Design the carrier for a trip coil of 1,000 turns of 0.18 mm enamelled wire, which gets short pulses from 24 V, rising to 0.3 A, inside a warm circuit breaker. It slides from the front over a steel core of 15 mm diameter, up to a shoulder 31 mm behind the pole faces, is glued to the core there, and must stay behind those faces; afterwards a steel yoke with a 22 mm bore is pushed over the wound coil. The two leads leave to the rear through a notch in the core's shoulder, 4 mm wide and open outward from 7.8 mm off the axis. Yearly need: 3,000.

Between a 15 mm core and a 22 mm bore there are only 3.5 mm for plastic, wire and clearance. The barrel is therefore 17.3 mm across, with walls of about 0.8 mm in front and 1.1 mm at the rear, because the bore tapers by 0.5° to release its pin. Glass-filled PA6 fills such a wall and insulates the wire from the core; the V0 grade resists burning.

The flanges are 20.8 mm across and 1.2 mm thick, and leave 28.1 mm for winding. With enamel the wire is about 0.2 mm thick, so 140 turns fit in a layer; eight layers take 1.6 of the 1.75 mm available. The yoke then passes with 0.6 mm to spare all round.

A 4 mm notch in the rear flange meets the one in the core, so the yoke can't shear the leads. The mould parts in a plane through the axis, which frees the winding space and the notch without further slides. The front flange ends 0.5 mm behind the pole faces, and the glue keeps the loose-fitting bobbin from sliding forward through that gap.

The part in build123d (millimetres):

```python
"""Solenoid bobbin."""

import math
from functools import cache
from build123d import *

O = (0, 0)
DRAFT = 0.5
YOKE_BORE = 22
LEAD_NOTCH_W = 4
CORE_D = 15
CORE_NECK = 31
BOBBIN_Y, BOBBIN_D, BOBBIN_FLANGE, BOBBIN_ROOT, COIL_D = (0.5, CORE_NECK), 17.3, 1.2, 0.3, 20.8


def rects(width, height, *centres, r=0):
    with BuildSketch() as sketch:
        with Locations(*centres):
            if r:
                RectangleRounded(width, height, r)
            else:
                Rectangle(width, height)
    return sketch.sketch


def discs(diameter, *centres):
    with BuildSketch() as sketch:
        with Locations(*centres):
            Circle(diameter / 2)
    return sketch.sketch


def outline(*corners):
    """A polygon; a corner's third number is its radius."""
    points = [c[:2] for c in corners]
    if sum(a[0] * b[1] - a[1] * b[0] for a, b in zip(points, points[1:] + points[:1])) < 0:
        points.reverse()
    with BuildSketch() as sketch:
        Polygon(*points, align=None)
        for corner in corners:
            if len(corner) > 2:
                fillet(sketch.vertices().sort_by_distance((*corner[:2], 0))[0], corner[2])
    return sketch.sketch


def prism(axis, start, end, *sketches, draft=0):
    """The sketches extruded along x (drawn in y, z), y (x, z) or z (x, y); with draft they shrink toward the end."""
    plane, sense = {"x": (Plane.YZ, 1), "y": (Plane.XZ, -1), "z": (Plane.XY, 1)}[axis]
    way, solids = (end - start) * sense, []
    for face in [face for sketch in sketches for face in sketch.faces()]:
        solid = Solid.extrude_taper(face, (0, 0, abs(way)), draft) if draft else Solid.extrude(face, (0, 0, way))
        solids.append(solid if solid.center().Z * way > 0 else solid.mirror(Plane.XY))
    return [plane.offset(sense * start).location * solid for solid in solids]


def cut(axis, start, end, *sketches, draft=0):
    add(prism(axis, start, end, *sketches, draft=draft), mode=Mode.SUBTRACT)


def spindle(axis, start, *steps, edge=0.4):
    """A turned body: each step is a diameter and where it ends; both ends are chamfered."""
    points, at = [], start
    for diameter, end in steps:
        points += [(at, diameter / 2), (end, diameter / 2)]
        at = end
    lead, first, last = math.copysign(edge, at - start), points[0][1], points[-1][1]
    section = outline((start, 0), (start, first - edge), (start + lead, first), *points[1:-1], (at - lead, last), (at, last - edge), (at, 0))
    plane, about = {"x": (Plane.XY, Axis.X), "y": (Plane.YZ, Axis.Y), "z": (Plane.ZX, Axis.Z)}[axis]
    revolve(plane * section, about)


@cache
def make_solenoid_bobbin():
    front, rear = BOBBIN_Y
    with BuildPart() as bobbin:
        spindle("y", front, (COIL_D, front + BOBBIN_FLANGE), (BOBBIN_D, rear - BOBBIN_FLANGE), (COIL_D, rear), edge=0.2)
        fillet(bobbin.edges().filter_by(GeomType.CIRCLE).group_by(SortBy.RADIUS)[0], BOBBIN_ROOT)
        cut("y", front, rear, discs(CORE_D + 0.65, O), draft=DRAFT)
        cut("x", -YOKE_BORE / 2, -BOBBIN_D / 2 - BOBBIN_ROOT - 0.05, rects(4 * BOBBIN_FLANGE, LEAD_NOTCH_W, (rear, 0)), draft=3)
    return bobbin.part


result = make_solenoid_bobbin()
```
